Between a servo motor's housing and its encoder cap sits an end plate that carries the rear bearing and the encoder. Take the housing's rear face as z 0, rearward positive, in mm.

- Housing: bore 55. Cap: bore 54, mouth at z 5.5. Both are sealed with 1 mm cord.
- Bearing 32 x 10 from z -1 to 9; it must slide. Behind it stand a wave washer 1.6 high as fitted and a 0.5 shim, both 31.6 across.
- At radius 31.5: M3 tie screws from the front at 58°, M3 cap screws from the rear at 32°, each repeated every 90°.
- Encoder bracket: bore 24, seated at z 13.1, with three M2.5 screws at radius 21.5, at 60°, 180° and 300°.
- A 14 mm encoder hub turns on the axis from z 13.5.
- Live pins at radius 16.15 end at z -4.7; keep 3 mm away.
- The motor's frame is 60 square. Four M5 socket screws, with heads 8.5 across, hold its front flange at radius 35, at 45° and every 90°; they go in from behind, past this plate's corners.

Loads are 69 N radial and 50 N axial. Yearly need: 20,000.

Two spigots, a bearing seat and an encoder pilot have to run true to each other. I cast the plate in A380 and turn them after painting, which takes one chucking from each side.

The seat is 32.02, so the bearing slides under its washer. Its floor lies at 9 + 1.6 + 0.5 = 11.1, with an opening of 16 that clears the encoder hub. The bearing hub starts at z -1.5, which leaves 3.2 to the live pins. A 3 mm web joins it to the spigots, and its cast sides lean by 3°.

The rim is 5.5 thick and follows the 60 mm frame with relieved corners. All eight M3 threads go right through it, so the tie screws use its whole depth.

Three bosses rise to z 13.1 with M2.5 threads 5.5 deep. Between them stands a pilot 23.88 across and 1.4 high, on which the bracket can turn while it is set.

CAD program (FreeCAD, mm):

```python
"""Rear shield. Its z = 0 is the housing's rear face.

Names that end in _AT count from the motor's mounting face, which lies 91.5 further forward.
"""

import FreeCAD as App
import Part
from FreeCAD import Vector
from math import cos, radians, sin, tan

FRAME = 60
FLANGE_T = 7
HALF = FRAME / 2
TIE_R, TIE_ANGLE, CAP_SCREW_ANGLE = 31.5, 58, 32  # tie screws in four of the eight lobes, cap screws in the others
DRAFT = 2
CORE_DRAFT = 3
LEAD_IN, CAST_R = 0.4, 1
HOUSING_L = 84.5
LOBE, LOBE_R, RELIEF_R = 20.3, 2.3, 4.4  # the corner reliefs clear an M5 socket head
STATOR_BORE = 55
REAR_AT = FLANGE_T + HOUSING_L
SPIGOT_PLAY, SPIGOT_L, SPIGOT_WALL = 0.03, 3.3, 2.3
RING_GROOVE_W = 1.3
RING_GROOVE_DEEP = 0.8
RING_GROOVE_FROM = 0.8
REAR_BEARING, REAR_BEARING_AT = (12, 32, 10, 18.4), 90.5  # 6201, floating; its hub stands 3 clear of the terminal pins
REAR_SEAT_D = REAR_BEARING[1] + 0.02
WAVE_H = 1.6
SHIM_T = 0.5
WAVE_AT = REAR_BEARING_AT + REAR_BEARING[2]
RIM_T, REAR_WEB = 5.5, (2, 5)
REAR_HUB_D, REAR_HUB, REAR_FLOOR_D = 37, (-1.5, 13.1), 16
REAR_SEAT = WAVE_AT + WAVE_H + SHIM_T - REAR_AT
BRACKET_PILOT_D, BRACKET_PILOT_H, BRACKET_PLAY = 24, 1.4, 0.06
POST_R, POST_ANGLES, BOSS_D, BOSS_THREAD = 21.5, (60, 180, 300), 6, 5.5
CAP_BORE = 54


def polar(r, angle):
    return r * cos(radians(angle)), r * sin(radians(angle))


def slope(angle):
    return tan(radians(angle))


def quarters(r, angle):
    return [polar(r, angle + 90 * k) for k in range(4)]


def half_section(points):
    """Half of a round piece, as (radius, z), for a revolve."""
    corners = [Vector(r, 0, z) for r, z in points]
    return Part.Face(Part.makePolygon(corners + corners[:1]))


def edges_at(shape, z):
    return [e for e in shape.Edges if isinstance(e.Curve, Part.Circle) and abs(e.Curve.Center.z - z) < 0.001]


def lobed(z, inset):
    """The frame's square with its four corners relieved, at height z, its sides moved in by inset."""
    half, lobe = HALF - inset, LOBE - inset
    r, relief = LOBE_R - inset, RELIEF_R + inset
    c = cos(radians(45))
    corner = [
        (half, lobe - r), (half - r + r * c, lobe - r + r * c), (half - r, lobe),
        (lobe + relief, lobe), (lobe + relief - relief * c, lobe + relief - relief * c), (lobe, lobe + relief),
        (lobe, half - r), (lobe - r + r * c, half - r + r * c), (lobe - r, half),
        (r - lobe, half),
    ]
    edges = []
    for k in range(4):
        turn = App.Rotation(Vector(0, 0, 1), 90 * k)
        p = [turn.multVec(Vector(x, y, z)) for x, y in corner]
        for i in (0, 3, 6):
            edges.append(Part.Arc(p[i], p[i + 1], p[i + 2]).toShape())
            edges.append(Part.LineSegment(p[i + 2], p[i + 3]).toShape())
    return Part.Wire(edges)


def drafted(profile, height, angle):
    """The profile raised from z = 0, its sides leaning in."""
    return Part.makeLoft([profile(0, 0), profile(height, height * slope(angle))], True, True)


def spigot(bore, root, way):
    """A spigot's outer side from its root to its end, with O-ring groove and lead-in."""
    r, floor = (bore - SPIGOT_PLAY) / 2, bore / 2 - RING_GROOVE_DEEP
    a, b = RING_GROOVE_FROM, RING_GROOVE_FROM + RING_GROOVE_W
    return [(x, root + way * z) for x, z in [(r, 0), (r, a), (floor, a), (floor, b), (r, b), (r, SPIGOT_L - LEAD_IN), (r - LEAD_IN, SPIGOT_L)]]


seat, hub, (nose, face) = REAR_SEAT_D / 2, REAR_HUB_D / 2, REAR_HUB
front, rear, lean = STATOR_BORE / 2 - SPIGOT_WALL, CAP_BORE / 2 - SPIGOT_WALL, slope(CORE_DRAFT)
pilot, pilot_end, rear_end = BRACKET_PILOT_D / 2 - BRACKET_PLAY, face + BRACKET_PILOT_H, RIM_T + SPIGOT_L

rim = drafted(lobed, RIM_T, DRAFT)
rim = rim.cut(Part.makeCylinder(HALF - 3.5, RIM_T + 2, Vector(0, 0, -1)))

# spigots, web and bearing hub
core = half_section([
    (seat + LEAD_IN, nose), (hub, nose), (hub + (REAR_WEB[0] - nose) * lean, REAR_WEB[0]),
    (front - (REAR_WEB[0] + SPIGOT_L) * lean, REAR_WEB[0]), (front, -SPIGOT_L),
    *spigot(STATOR_BORE, 0, -1)[::-1], *spigot(CAP_BORE, RIM_T, 1),
    (rear, rear_end), (rear - (rear_end - REAR_WEB[1]) * lean, REAR_WEB[1]),
    (hub + (face - REAR_WEB[1]) * lean, REAR_WEB[1]), (hub, face), (pilot, face),
    (pilot, pilot_end - LEAD_IN), (pilot - LEAD_IN, pilot_end),
    (REAR_FLOOR_D / 2, pilot_end), (REAR_FLOOR_D / 2, REAR_SEAT), (seat, REAR_SEAT), (seat, nose + LEAD_IN),
]).revolve(Vector(0, 0, 0), Vector(0, 0, 1), 360)
core = core.makeFillet(CAST_R, edges_at(core, REAR_WEB[0]) + edges_at(core, REAR_WEB[1]))
shield = rim.fuse(core).removeSplitter()

# bosses for the encoder bracket, M2.5
boss_h = face - REAR_WEB[1]
boss_r = BOSS_D / 2 + 0.3
bosses = [Part.makeCone(boss_r + boss_h * lean, boss_r, boss_h, Vector(*polar(POST_R, a), REAR_WEB[1])) for a in POST_ANGLES]
shield = shield.multiFuse(bosses).removeSplitter()

holes = [Part.makeCylinder(2.5 / 2, BOSS_THREAD, Vector(*polar(POST_R, a), face - BOSS_THREAD)) for a in POST_ANGLES]
holes += [Part.makeCylinder(3 / 2, RIM_T + 2, Vector(x, y, -1))  # M3
          for x, y in quarters(TIE_R, TIE_ANGLE) + quarters(TIE_R, CAP_SCREW_ANGLE)]
shield = shield.cut(holes)

result = shield
Part.show(result)
```
